This is the outlet fitting of a turbopump, through which gas leaves to a backing hose. Take the flat side of the aluminium base as datum.

Into the base: a 28 mm seal bore 7 deep, then M24 x 1.5 tapped to 27 deep, leading to an 18 mm duct whose near edge lies 28.5 deep. The O-ring is 25 x 2.

Outward: a KF25 flange (40 outside, 3 mm rim, 15° back, recess 26.2 x 2.5) with room behind it for a standard clamp. It may stand out 27 mm at most.

The hose can pull sideways with 50 N. The fitting must unscrew, because users move it to a second seat, and the clamp covers nothing but the flange. Clean vacuum, room temperature. Yearly need: 2,000.

One turned piece can hold thread, seal and flange, with no weld to leak. I choose stainless 304 because its rim resists dents from repeated clamping better than aluminium.

The flange face stands 16 mm out, which leaves about 11 mm behind the flange for the clamp. The bore is 18 mm, like the duct. Inside the base come a 27.96 mm spigot with the O-ring groove, a 3 mm relief and the M24 thread, ending 24 mm deep and so clear of the duct.

The relief, 21.6 mm outside, is the thinnest place with a 1.8 mm wall. The hose load acts 26 mm from its far end: 50 x 26 / 512 mm³ = 2.5 MPa.

The spigot seals on its side, so tightening doesn't change the squeeze of 2 mm cord to 1.5 mm. Two 5 mm holes, 2 mm deep, take a hook spanner behind the flange, away from the sealing face.

The part in OpenSCAD (millimetres):

```openscad
// Backing port.

$fn = 96;

PLAY = 0.04;
GLAND_DEEP = 1.5;
GLAND_WIDE = 2.65;
PORT_SEAT = 28;
PORT_DEEP = 7;
PORT_THREAD = 24;
PORT_LONG = 24;
PORT_GLAND = -5.5;

// KF25
KF = 40;
KF_RIM = 3;
KF_RECESS = 26.2;
KF_DEEP = 2.5;
KF_BACK = 15;

STUB = 16;
STUB_BORE = 18;
HOOK_HOLE = 5;
HOOK_Z = 5;
HOOK_DEEP = 2;

eps = 0.1;

function toward(p, q, distance) = p + (q - p) / norm(q - p) * distance;

// Half section of a turned piece from its corners: [diameter, height] or [diameter, height, chamfer].
module section(corners) {
    n = len(corners);
    points = [for (c = corners) [c[0] / 2, c[1]]];
    polygon([
        for (i = [0 : n - 1])
            each len(corners[i]) > 2
                ? [for (j = [i + n - 1, i + 1]) toward(points[i], points[j % n], corners[i][2])]
                : [points[i]]
    ]);
}

// Corners of an O-ring groove in a spigot that enters a bore of d.
function gland(d, z, play = PLAY) =
    let (root = d - 2 * GLAND_DEEP)
    [[d - play, z], [root, z], [root, z + GLAND_WIDE], [d - play, z + GLAND_WIDE]];

// Corners of the part inside the base: thread, relief and sealed spigot.
function port_shank() =
    let (neck = PORT_THREAD - 2.4, relief = -PORT_DEEP - 3)
    concat(
        [
            [PORT_THREAD, -PORT_LONG, 1],
            [PORT_THREAD, relief],
            [neck, relief],
            [neck, -PORT_DEEP],
            [PORT_SEAT - PLAY, -PORT_DEEP, 0.3]
        ],
        gland(PORT_SEAT, PORT_GLAND)
    );

module backing_port_section() {
    tube = PORT_SEAT - PLAY;
    back = STUB - KF_RIM - (KF - tube) / 2 * tan(KF_BACK);
    section(concat(
        [[STUB_BORE, -PORT_LONG]],
        port_shank(),
        [
            [tube, back],
            [KF, STUB - KF_RIM],
            [KF, STUB, 0.2],
            [KF_RECESS, STUB, 0.2],
            [KF_RECESS, STUB - KF_DEEP],
            [STUB_BORE, STUB - KF_DEEP, 2]
        ]
    ));
}

difference() {
    rotate_extrude() backing_port_section();

    // a hook spanner tightens the backing port
    for (angle = [0, 180])
        rotate([0, 0, angle])
            translate([PORT_SEAT / 2 - HOOK_DEEP, 0, HOOK_Z])
                rotate([0, 90, 0])
                    cylinder(d = HOOK_HOLE, h = HOOK_DEEP + eps);
}
```
